Hold a glue syringe's needle in line with its barrel on the front of a robot's tool plate. One per machine, 600 a year.

Datum: needle axis, at the underside of the barrel clamp. Distances are behind the axis (b) and below (d).

- Tool plate: face at b 25, lower edge at d 34.5. It has a vertical groove 10.04 wide and 1.5 mm deep on the centre line, and M4 threads in it at d 11 and 28.
- Barrel clamp sits on top: two M3 screws 14 mm apart, b 20.5.
- Barrel: 25.4 mm diameter, down to d 40.
- Needle bush: 11.92 mm diameter, 9 long, its 18 mm flange resting at d 62. An M4 thumb screw from the front locks it.
- Needle tip: d 79; keep at least 5 mm above it free.

The holder must slide 4 mm upward for setting and stay plumb. A needle that catches the work drags with 20 N at its tip.

Needle and barrel must share an axis, so bush bore, clamp seat and mounting face belong in one piece. I mill it from 6061-T6 as a spine with a nose at its foot.

The spine is 24 mm wide and 9 mm thick, which leaves 3.3 mm to the barrel. A tongue 10 mm wide and 1.2 mm high runs in the plate's groove with 0.04 mm play, so the holder stays plumb at any height. A slot 4.5 mm wide gives the 4 mm of setting.

The worst section is at the slot: 20 N x 51 mm = 1,020 N mm on (24 − 4.5) x 9² / 6 = 263 mm³, or 4 MPa. Stiffness decides instead, and the holder's own bending moves the tip only about 0.01 mm.

The nose is 9 mm thick, from 62 to 71 mm down, and stays 8 mm above the needle's tip. It is rounded in front and keeps 6 mm of metal round the 12 mm bore, enough thread for the thumb screw.

The fillet between nose and knee is only 3 mm, so that the bush seats flat. It starts at b 9.7, 0.7 mm behind the flange's rear edge at b 9. A fillet of 5.5 mm would start at b 7.8 and stand 0.14 mm high under that edge, and so lift or tilt the bush.

CAD program (build123d, mm):

```python
"""Syringe holder."""

from typing import NamedTuple
from build123d import *

Z_AT = 33
CUT_BREAK = 0.3  # on the open cut edges of pieces too long to tumble
Z_MID = 417
HOLDER_SCREW_XS = (-128, -145)
NEEDLE_OUT, CLAMP_Z = 25, 333
CLAMP_SCREWS = 14
HOLDER_W, HOLDER_T, HOLDER_KNEE, NOSE_UNDER, NOSE_T, NOSE_BACK, HOLDER_SLOT_W = 24, 9, -47, -71, 9, 18, 4.5
TONGUE_W = 10
TONGUE_H = 1.2
BUSH_D = 12
THREAD_PITCH = {2.5: 0.45, 3: 0.5, 4: 0.7, 5: 0.8}
CLEARANCE = {2.5: 2.9, 3: 3.4, 4: 4.5, 5: 5.5}
COUNTERBORE = {3: 6, 4: 7.5, 5: 9.5}
PY = (0, 1, 0)
NY = (0, -1, 0)
UP = (0, 0, 1)
DOWN = (0, 0, -1)
LOW = (Align.CENTER, Align.CENTER, Align.MIN)
BOTH = (-1, 1)


class Holes(NamedTuple):
    """Like holes: their mouths, the way into the metal, and their sizes."""
    name: str
    at: list
    way: tuple
    d: float
    depth: float
    through: bool = True
    thread: float = 0
    thread_depth: float = 0
    bore_d: float = 0
    bore_depth: float = 0
    sink_d: float = 0
    reamed: bool = False

    def flipped(self):
        """The same through holes, seen from their other end."""
        return self._replace(at=[tuple(Vector(p) + Vector(self.way) * self.depth) for p in self.at], way=tuple(-v for v in self.way))

    def broken(self):
        """The same counterbored holes, with the edge of each mouth broken."""
        return self._replace(sink_d=self.bore_d + 2 * CUT_BREAK)

    def only(self, *which):
        return self._replace(at=[self.at[k] for k in which])


def clear(name, size, at, way, depth, bore=0, sunk=False):
    return Holes(name, at, way, CLEARANCE[size], depth, bore_d=COUNTERBORE[size] if bore else 0, bore_depth=bore, sink_d=2.24 * size if sunk else 0)


def tapped(name, size, at, way, depth, through=False):
    pitch = THREAD_PITCH[size]
    return Holes(name, at, way, round(size - pitch, 2), depth if through else depth + 3 * pitch, through, size, depth)


def pair(pitch, middle=0):
    return [middle - pitch / 2, middle + pitch / 2]


def grid(xs, ys, zs):
    return [(x, y, z) for x in xs for y in ys for z in zs]


def drill(*groups):
    for holes in groups:
        with Locations(*[Location(Plane(p, z_dir=holes.way)) for p in holes.at]):
            for d, depth in ((holes.thread, holes.thread_depth), (holes.bore_d, holes.bore_depth), (holes.d, holes.depth)):
                if d:
                    Cylinder(d / 2, depth, align=LOW, mode=Mode.SUBTRACT)
            if holes.sink_d:
                Cone(holes.sink_d / 2, holes.d / 2, (holes.sink_d - holes.d) / 2, align=LOW, mode=Mode.SUBTRACT)


def block(xs, ys, zs, mode=Mode.ADD):
    with Locations((min(xs), min(ys), min(zs))):
        Box(*(abs(b - a) for a, b in (xs, ys, zs)), align=Align.MIN, mode=mode)


def patch(xs, ys, mode=Mode.ADD):
    with Locations((min(xs), min(ys))):
        Rectangle(abs(xs[1] - xs[0]), abs(ys[1] - ys[0]), align=Align.MIN, mode=mode)


def outline(corners, plane=Plane.XY):
    """A sketch through (x, y) or (x, y, corner radius)."""
    if sum(a[0] * b[1] - b[0] * a[1] for a, b in zip(corners, [*corners[1:], corners[0]])) < 0:
        corners = corners[::-1]
    with BuildSketch() as sketch:
        Polygon(*[c[:2] for c in corners], align=None)
        for x, y, r in (c for c in corners if len(c) == 3):
            fillet(sketch.vertices().sort_by_distance((x, y, 0))[0], r)
    return plane * sketch.sketch


def d_outline(width, back):
    """Round in front, about the needle's axis, and square at the back."""
    with BuildSketch() as sketch:
        Circle(width / 2)
        patch(pair(width), (0, back))
    return sketch.sketch


HOLDER_BACK = NEEDLE_OUT + TONGUE_H


def holder_corners(more=0):
    """Seen from the side: spine with its tongue, knee and nose. more: stock in front of the nose."""
    face, top, tip = NEEDLE_OUT - HOLDER_T, NOSE_UNDER + NOSE_T, -HOLDER_W / 2 - more
    knee = HOLDER_KNEE + TONGUE_H * (HOLDER_KNEE - NOSE_UNDER) / (NEEDLE_OUT - NOSE_BACK)
    # The fillet of 3 on top of the nose starts behind the bush's flange.
    return [(HOLDER_BACK, 0), (face, 0), (face, HOLDER_KNEE, 8), (NOSE_BACK - HOLDER_T + 3, top, 3), (tip, top), (tip, NOSE_UNDER), (NOSE_BACK, NOSE_UNDER, 4), (HOLDER_BACK, knee, 60)]


CLAMP_SCREW_GRID = lambda z: grid(pair(CLAMP_SCREWS), [NEEDLE_OUT - HOLDER_T / 2], [z])
HOLDER_SLOT = clear("slot", 4, grid([0], [NEEDLE_OUT - HOLDER_T], [Z_MID + Z_AT + x - CLAMP_Z for x in HOLDER_SCREW_XS]), PY, HOLDER_T)
HOLDER_BORE = Holes("bush", [(0, 0, NOSE_UNDER)], UP, BUSH_D, NOSE_T)
HOLDER_HOLES = [tapped("clamp screws", 3, CLAMP_SCREW_GRID(0), DOWN, 7.5), tapped("thumb screw", 4, [(0, -HOLDER_W / 2, NOSE_UNDER + NOSE_T / 2)], PY, HOLDER_W / 2 - BUSH_D / 4, True)]


def holder_slot():
    top, bottom = (p[2] for p in HOLDER_SLOT.at)
    with BuildSketch(Plane.XZ.offset(-HOLDER_BACK)) as slot:
        with Locations((0, (top + bottom) / 2 - 2)):
            SlotCenterToCenter(top - bottom + 4, HOLDER_SLOT_W, rotation=90)
    return slot.sketch


with BuildPart() as holder:
    extrude(outline(holder_corners(1), Plane.YZ), HOLDER_W / 2, both=True)
    extrude(d_outline(HOLDER_W, HOLDER_BACK), -NOSE_UNDER, dir=DOWN, mode=Mode.INTERSECT)
    for side in BOTH:
        block((side * TONGUE_W / 2, side * HOLDER_W / 2), (NEEDLE_OUT, HOLDER_BACK), (NOSE_UNDER, 0), Mode.SUBTRACT)
    extrude(holder_slot(), HOLDER_T + TONGUE_H, dir=NY, mode=Mode.SUBTRACT)
    drill(HOLDER_BORE, *HOLDER_HOLES)

result = holder.part
```
